Design the hatch in a robot's deck. It carries the towing hitch and the battery socket, and lifts out with both for service.

Datum: the hatch's centre, y toward the rear. The opening is 120 × 138 mm with 3 mm corners. The panel lies on ledges along both sides, 3 mm below the deck's top, and must end flush.

- Ledges: M3 nuts at x ±55, y −18 and 62.
- Hitch socket: M12 shank at y −53, clamped between 30 mm washers. It brings 120 N down, and up to 80 N fore and aft acting 95 mm above the deck.
- Battery socket: tube 52 × 44 mm with 8 mm corners at y 27, M3 screws at x ±28, y 48.
- Sensor cables: two bushings for 12 mm holes at x ±33, y −42; plugs must pass the bare holes.

White like the deck. 200 a year.

Flush on a ledge 3 mm down means a plate 3 mm thick. It is flat with holes only, so it is laser-cut from 5052 and powder-coated white. At 119 × 137 mm it has 0.5 mm of gap all round, enough to lift out after coating.

The hitch's hole is 12.2 mm, close to the M12 shank, so the socket can shift by no more than 0.1 mm either way from the middle, 0.2 mm in all, under the changing push and pull. It is plugged during coating, because powder would close that fit. The 30 mm washers just fit, with the front edge 15.5 mm from the hole's centre.

The battery's opening has 0.4 mm of play round the tube. Its rounded corners leave metal for the two screws beside it. The cable holes are 12 mm, so leads go through with their plugs on.

The hitch's moment, 80 N × about 97 mm = 7.8 N m, enters through the washers. How far the plate then flexes should be tested.

The part in FreeCAD (millimetres):

```python
"""Centre panel. Flush hatch that carries the hitch rod and the battery well.

The origin is the robot's middle, 28 mm ahead of the hatch's centre, at the panel's underside; y points to the rear.
"""

import FreeCAD as App
import Part
from FreeCAD import Vector

DECK_T = 3
CLEAR = {2: 2.4, 3: 3.4, 4: 4.5, 5: 5.5, 6: 6.6, 8: 9}  # clearance holes
HATCH_W, HATCH_L, HATCH_Y, HATCH_GAP = 120, 138, 28, 0.5
PANEL_SCREWS = [(55, 10), (55, 90)]
GROMMETS = [(33, -14), (-33, -14)]
GROMMET_HOLE = 12
ROD_Y = -25
BASE_HOLE = 12.2
WELL_Y = 55
WELL_SCREWS = [(28, 21), (-28, 21)]
WELL_TUBE = (52, 44)
WELL_R = 8
WELL_FIT = 0.4


def both(points):
    """The points and their mirror images across the middle."""
    return [(s * x, y) for s in (1, -1) for x, y in points]


def shifted(points, by):
    return [(x + by[0], y + by[1]) for x, y in points]


def rounded_plate(width, length, radius, y):
    """A plate of the deck's thickness with rounded corners, centred on (0, y)."""
    box = Part.makeBox(width, length, DECK_T, Vector(-width / 2, y - length / 2, 0))
    corners = [e for e in box.Edges if e.BoundBox.ZLength > DECK_T / 2]
    return box.makeFillet(radius, corners)


def circles(points, diameter):
    """Cylinders that cut holes through the panel."""
    return [Part.makeCylinder(diameter / 2, DECK_T, Vector(x, y, 0)) for x, y in points]


panel = rounded_plate(HATCH_W - 2 * HATCH_GAP, HATCH_L - 2 * HATCH_GAP, 3 - HATCH_GAP, HATCH_Y)
cuts = [rounded_plate(WELL_TUBE[0] + 2 * WELL_FIT, WELL_TUBE[1] + 2 * WELL_FIT, WELL_R + WELL_FIT, WELL_Y)]
cuts += circles(both(PANEL_SCREWS) + shifted(WELL_SCREWS, (0, WELL_Y)), CLEAR[3])
cuts += circles(GROMMETS, GROMMET_HOLE)
cuts += circles([(0, ROD_Y)], BASE_HOLE)

result = panel.cut(cuts)
Part.show(result)
```
